Each landing leg of a spraying drone is a 20 mm tube with a 17 mm bore, which leans 11.6° from vertical and must be fixed under a flat, level belly. Take the point where the leg's axis meets the belly as datum. The tube ends 7 mm down the axis, and has a cross hole for an M4 bolt at 30 mm, in the plane of its lean. The belly offers two M5 threaded inserts, 22 mm to each side, in a line square to the lean. In some legs a 4 mm cable rises through the tube into the belly. A hard landing pushes up with 310 N at the foot, 92 mm out from the datum. The part is splashed with mud and pesticide. The maker needs 80,000 a year.

The foot's offset gives 310 × 0.092 = 29 N m where the leg meets the belly, so the tube needs a deep grip and the flange a wide stance. I mould both as one piece in glass-filled nylon.

The socket reaches 46 mm down the leg and holds 39 mm of it. Its wall is about 3 mm thick. The tube's end stops on a ledge as wide as its own wall, so the push goes straight into the flange: 310 N on 87 mm² is under 4 MPa, and the cross bolt needn't carry it. The middle stays open for the cable.

The flange is 4 mm thick and reaches 17 mm from the bolts' line. Rocking about that edge, each M5 bolt pulls with about 0.7 kN.

The lean is awkward for a mould. I draw the piece along the leg and part it on the flange's slanting face, so the bore needs no slide. The bolt holes, which don't follow that direction, are drilled afterwards.

The model, in CadQuery:

```python
"""Leg socket. The origin is the datum, and z runs up the leg's axis, so the level belly slants here."""

import math
import cadquery as cq

PIN_DRAFT = 0.6
CLEAR = {3: 3.4, 4: 4.5, 5: 5.5, 6: 6.4, 2.9: 3.3, 3.5: 3.9, 4.2: 4.7}  # clearance holes
LEG_D = 20
LEG_SPLAY = 10.5
LEG_RAKE = 5
LEG_START = 7
LEG_BOLT_AT = 30
LEG_SOCKET_L = 46
LEG_SOCKET_D = 27
LEG_FLANGE = 4
LEG_FLANGE_BOLT = 22
LEG_TILT = math.atan(math.hypot(math.tan(math.radians(LEG_SPLAY)), math.tan(math.radians(LEG_RAKE))))


def lean(height, angle):
    return abs(height) * math.tan(math.radians(angle))


def outline(inset=0):
    """The flange's outline, drawn in by inset."""
    bend = math.atan2(reach - 8, 17 - 8)
    x_end, y_end = 8 - inset * math.tan(bend / 2), reach - inset
    x_side, y_side = 17 - inset, 8 - inset * math.tan((math.pi / 2 - bend) / 2)
    right = [(x_end, -y_end), (x_side, -y_side), (x_side, y_side), (x_end, y_end)]
    corners = right + [(-x, y) for x, y in reversed(right)]
    return (
        cq.Sketch()
        .polygon(corners + corners[:1])
        .vertices("<Y or >Y").fillet(6 - inset)
        .reset()
        .vertices("<X or >X").fillet(10 - inset)
        .reset()
    )


reach = LEG_FLANGE_BOLT + 8
flange = cq.Plane(
    origin=(0, 0, 0),
    xDir=(math.cos(LEG_TILT), 0, -math.sin(LEG_TILT)),
    normal=(math.sin(LEG_TILT), 0, math.cos(LEG_TILT)),
)
under = cq.Location((LEG_FLANGE * math.tan(LEG_TILT), 0, -LEG_FLANGE))

# The sleeve widens upwards and ends at the slanting belly
sleeve_r = (LEG_SOCKET_D - 0.4) / 2
sleeve = (
    cq.Workplane("XZ")
    .polyline([(0, -LEG_SOCKET_L), (sleeve_r, -LEG_SOCKET_L),
               (sleeve_r + lean(LEG_SOCKET_L + 5, PIN_DRAFT), 5), (0, 5)])
    .close()
    .revolve(360)
    .cut(cq.Workplane(flange).rect(80, 80).extrude(20))
)

plate = cq.Workplane(flange).placeSketch(outline(), outline(0.15).moved(under)).loft(ruled=True)

bore = (
    cq.Workplane("XZ")
    .polyline([(0, -LEG_SOCKET_L), (LEG_D / 2 + 1, -LEG_SOCKET_L), (LEG_D / 2 + 0.48, 0.6 - LEG_SOCKET_L),
               (LEG_D / 2 + 0.12, -LEG_START), (LEG_D / 2 - 1.5, -LEG_START), (LEG_D / 2 - 1.2, 5), (0, 5)])
    .close()
    .revolve(360)
)

flange_holes = (
    cq.Workplane(flange)
    .pushPoints([(0, -LEG_FLANGE_BOLT), (0, LEG_FLANGE_BOLT)])
    .circle(CLEAR[5] / 2)
    .extrude(-(LEG_FLANGE + 1))
)
leg_bolt = cq.Workplane("YZ", origin=(-LEG_D, 0, -LEG_BOLT_AT)).circle(CLEAR[4] / 2).extrude(2 * LEG_D)

result = sleeve.union(plate).cut(bore).cut(flange_holes).cut(leg_bolt)
```
